Design the main lengthwise member of an underwater survey vehicle's frame. Two lie side by side, 240 mm between axes. Measured from the forward end, 20 mm square uprights meet it at 30, 222, 470 and 905 mm, and the lifting bail at 582. A cross member with an M5 thread in its end butts on the inboard face at 620. Instruments, battery seats, floats and legs between them use all four sides, and places change between campaigns. The aft end, at 935, holds a foam block by one M5 screw on the member's axis. In a lift each member carries 425 N, spread along its length and hung from the bail. It lives in sea water and is rinsed after dives. We need ten a year.

Fixings that move call for slots, not holes, so I take 20 x 20 slotted rail in 6063-T6, sawn to 935 mm. All four faces then accept M5 slot nuts anywhere, and the width matches the uprights.

Forward of the bail 582 mm hangs free: 425 x 582/935 x 291 = 77 N m. On a section modulus of about 770 mm³ that is 100 MPa, against a yield near 170.

Only two places need machining. At 620 mm a 5.5 mm hole crosses the rail for the cross member's screw, with an 8.8 mm counterbore from the outboard face down to the slot's floor, 6 mm deep. The head gets a solid seat there and stays below the face. The hole lies at mid-height, where bending stress is low. At the aft end the rail's own 4.2 mm core is tapped M5, 14 mm deep, for the float.

CAD program (build123d, mm):

```python
"""Long rail."""

from build123d import *

M5_CLEAR = 5.5
RAIL, RAIL_CORNER, RAIL_CORE = 20, 1, 4.2
SLOT_W, SLOT_LIP, SLOT_ROOM, SLOT_DEPTH, SLOT_FLOOR = 6, 2, 11, 6, 5.8
END_BORE, END_THREAD = 8.8, 14  # counterbore for the cross member's screw; depth of the thread in this rail's aft end, for the float's screw
HALF = RAIL / 2
STERN_Y = 875
OVERHANG = 30
LONG_L = STERN_Y + 2 * OVERHANG
KEEL_RAIL_Y = 590
ON_FLOOR = (Align.CENTER, Align.CENTER, Align.MIN)
CUT = Mode.SUBTRACT


def drum(d, z0, z1, at=(0, 0), mode=Mode.ADD):
    with Locations((*at, z0)):
        Cylinder(d / 2, z1 - z0, align=ON_FLOOR, mode=mode)


def bore(d, at, along, depth, mode=CUT):
    with Locations(Plane(at, z_dir=along)):
        Cylinder(d / 2, depth, align=ON_FLOOR, mode=mode)


def rail_outline():
    """The section's corners, anticlockwise."""
    floor, lip = HALF - SLOT_DEPTH, HALF - SLOT_LIP
    flank = floor + (SLOT_ROOM - SLOT_FLOOR) / 2
    slot = [(SLOT_W / 2, HALF), (SLOT_W / 2, lip), (SLOT_ROOM / 2, lip), (SLOT_ROOM / 2, flank), (SLOT_FLOOR / 2, floor)]
    side = [(HALF, HALF), *slot, *((-x, y) for x, y in slot[::-1])]
    return [p for c, s in ((1, 0), (0, 1), (-1, 0), (0, -1)) for p in ((c * x - s * y, s * x + c * y) for x, y in side)]


def rail_section():
    with BuildSketch() as section:
        Polygon(*rail_outline(), align=None)
        fillet(section.vertices().sort_by_distance((0, 0, 0))[-4:], RAIL_CORNER)
        Circle(RAIL_CORE / 2, mode=CUT)
    return section.sketch


length = LONG_L
cross_hole = KEEL_RAIL_Y + OVERHANG
tapped_start = False
tapped_end = True

with BuildPart() as rail:
    extrude(rail_section(), length)
    if cross_hole:
        bore(M5_CLEAR, (HALF, 0, cross_hole), (-1, 0, 0), RAIL)
        bore(END_BORE, (HALF, 0, cross_hole), (-1, 0, 0), SLOT_DEPTH)
    if tapped_start:
        drum(5, 0, END_THREAD, mode=CUT)
    if tapped_end:
        drum(5, length - END_THREAD, length, mode=CUT)

result = rail.part
```
